A picking drone needs a soft guard all round its body, so that it can touch branches or steel at 1 m/s with a mass of 3.6 kg. The body is two 1.5 mm plates, each a 510 x 476 mm rectangle with 100 mm corner radii; from the lower plate's underside, the gap between them runs from 1.5 to 66.5 mm, and spacers in it reach to 4.1 mm from the plates' edge. At the middle of the front end a collar 30 mm wide, with a round top 47 mm up, passes through the guard, and a camera hood 204 mm wide overhangs the edge from 70.5 mm up; the guard is fitted from above before the upper plate, the body may grow to 650 mm in length and width, and 120 are needed a year.

The bump carries 0.5 x 3.6 x 1² = 1.8 J. Over 20 mm of squeeze that is 90 N on average, and 180 N at the end if the force rises evenly from nothing, so the cushion stands 39 mm outside the plates and makes the drone 588 x 554 mm.

It is self-skinning foam, pressed in a two-part mould. 120 a year carry that simple tool, and one ring has no joints to catch twigs. The outside is half an ellipse, 93 mm high, which covers both plates' edges.

A tongue 3.5 mm deep sits between the plates and locates the ring; a deeper one would soon meet the spacers at 4.1 mm. It tapers from mid-height both ways, so both mould halves draw. Gaps of 0.2 to 0.5 mm at the plates' edges leave room for adhesive at the lower one; the upper plate stays unglued, so that it can be lifted off.

The collar's slot is open below and widens downward, so it leaves the tool and slips over the collar from above. Under the hood the top dips to 70 mm, with 45 mm ramps and rounded corners.

The part in build123d (millimetres):

```python
"""Bumper."""

from build123d import *

PLATE_L, PLATE_W, PLATE_R, PLATE_T = 510, 476, 100, 1.5
SPACER_H = 65
TOP_Z = PLATE_T + SPACER_H  # underside of the top plate
BUMPER_OUT, BUMPER_UNDER, BUMPER_TOP, BUMPER_TONGUE, BUMPER_GAP = 39, -5, 88, 3.5, 0.4
BUMPER_CROWN = 5  # its highest and lowest lines, from the plates' edge
SADDLE_Z, SADDLE_W, SADDLE_RAMP, SADDLE_R = 70, 210, 50, 40  # it dips under the camera hood
BUMPER_MID = (BUMPER_UNDER + BUMPER_TOP) / 2
ROD_Z = 32
COLLAR_W = 30
COLLAR_ROOM = (0.2, 1)  # play and draft of its slot in the bumper


def collar_slot(play=0.0, draft=0.0):
    """The collar's outline, seen along x; ROD_Z is the centre of its round top."""
    r = COLLAR_W / 2 + play
    with BuildSketch(Plane.YZ) as sketch:
        with BuildLine():
            Polyline((r, ROD_Z), (r + draft, -10), (-r - draft, -10), (-r, ROD_Z))
            ThreePointArc((-r, ROD_Z), (0, ROD_Z + r), (r, ROD_Z))
        make_face()
    return sketch.sketch


def cushion(edge, proud=0):
    """The outer half of the bumper's section, beside a plate's edge."""
    return EllipticalCenterArc((edge + BUMPER_CROWN, BUMPER_MID), BUMPER_OUT - BUMPER_CROWN + proud, BUMPER_TOP - BUMPER_MID, start_angle=-90, arc_size=180, mode=Mode.PRIVATE)


x, y, round_x, round_y = PLATE_L / 2, PLATE_W / 2, PLATE_L / 2 - PLATE_R, PLATE_W / 2 - PLATE_R
wall, r = y + BUMPER_GAP * 1.5, BUMPER_CROWN - BUMPER_GAP * 1.5
with BuildPart() as bumper:
    with BuildLine():  # a quarter of the plates' edge
        Line((0, y), (round_x, y))
        RadiusArc((round_x, y), (x, round_y), PLATE_R)
        Line((x, round_y), (x, 0))
    with BuildSketch(Plane.YZ):  # a full cushion, with a drafted tongue between the plates
        with BuildLine():
            add(cushion(y))
            RadiusArc((wall, BUMPER_TOP - r), (wall + r, BUMPER_TOP), r)
            Polyline((wall, BUMPER_TOP - r), (y + BUMPER_GAP / 2, TOP_Z), (y - BUMPER_TONGUE + 0.6, TOP_Z), (y - BUMPER_TONGUE, BUMPER_MID),
                     (y - BUMPER_TONGUE + 0.6, PLATE_T), (y + BUMPER_GAP / 2, PLATE_T), (wall, BUMPER_UNDER + r))
            RadiusArc((wall + r, BUMPER_UNDER), (wall, BUMPER_UNDER + r), r)
        make_face()
    sweep()
    mirror(about=Plane.YZ)
    mirror(about=Plane.XZ)
    with BuildSketch(Plane.YZ) as saddle:
        Polygon((-SADDLE_W / 2, SADDLE_Z), (SADDLE_W / 2, SADDLE_Z), (SADDLE_W / 2 + SADDLE_RAMP, BUMPER_TOP + 2), (-SADDLE_W / 2 - SADDLE_RAMP, BUMPER_TOP + 2), align=None)
        fillet(saddle.vertices().group_by(Axis.Y)[0], SADDLE_R)
    extrude(amount=PLATE_L, mode=Mode.SUBTRACT)
    extrude(collar_slot(*COLLAR_ROOM), PLATE_L, mode=Mode.SUBTRACT)

result = bumper.part
```
